- Closes the opening through which a technician changes two mains fuses in a hospital disinfection tower.
- Datum: centre of the opening, on the cover's flat outer face, which leans 26° from upright.
- Opening: 72 x 48 mm. The fuse holders' fronts end 1 mm below the face.
- Four M3 inserts at (±46, ±36) have heads 5.5 mm across that stand 1 mm proud. The part rests on them.
- A sponge gasket, 1.5 mm thick when free, lies round the opening between part and cover.
- A rigid metal frame, 104 x 84 mm outside and 8 mm wide, presses the part down from outside with the same four screws.
- Disinfectant runs over it daily, and UV-C reaches it from the lamps and the room.
- It must not become live if a wire comes loose behind it. 250 a year.

The part is a lid over mains terminals, so it should insulate: a metal one would need its own earth wire. I cut it from 2 mm flame-retardant PC-ABS sheet. A router needs no mould for 250 a year, and it cuts cleanly where a laser would char this plastic and give off toxic fumes. Paint shields the plastic from UV-C.

Its outline is that of the frame, 104 x 84 mm with 6 mm corners, so the frame presses on the whole rim. The lid can stay thin, because the frame spreads the screws' force.

The inserts' heads stop it 1 mm above the cover. The gasket is then squeezed from 1.5 to 1 mm, however hard the screws are turned. That also leaves 2 mm to the fuse holders. Four 3.4 mm holes pass the screws. The middle is left plain, so there is nothing to leak or to trap dirt.

CAD program (FreeCAD, mm):

```python
"""Fuse hatch. z = 0 is its underside, 1 mm above the datum on the cover's face; +z points outward."""

import FreeCAD as App
import Part
from FreeCAD import Vector

INSET_W = 104
INSET_H = 84
INSET_SCREW_IN = 6
HATCH_T = 2
CLEAR = {3: 3.4, 4: 4.5, 5: 5.5, 6: 6.6, 8: 9}  # clearance holes


def corners(x, y):
    return [(-x, -y), (x, -y), (x, y), (-x, y)]


INSET_SCREWS = corners(INSET_W / 2 - INSET_SCREW_IN, INSET_H / 2 - INSET_SCREW_IN)

hatch = Part.makeBox(INSET_W, INSET_H, HATCH_T, Vector(-INSET_W / 2, -INSET_H / 2, 0))
upright = [
    e for e in hatch.Edges
    if abs(e.Vertexes[0].Z - e.Vertexes[-1].Z) > HATCH_T / 2
]
hatch = hatch.makeFillet(INSET_SCREW_IN, upright)

holes = [Part.makeCylinder(CLEAR[3] / 2, HATCH_T + 2, Vector(x, y, -1)) for x, y in INSET_SCREWS]
hatch = hatch.cut(holes)

result = hatch
Part.show(result)
```
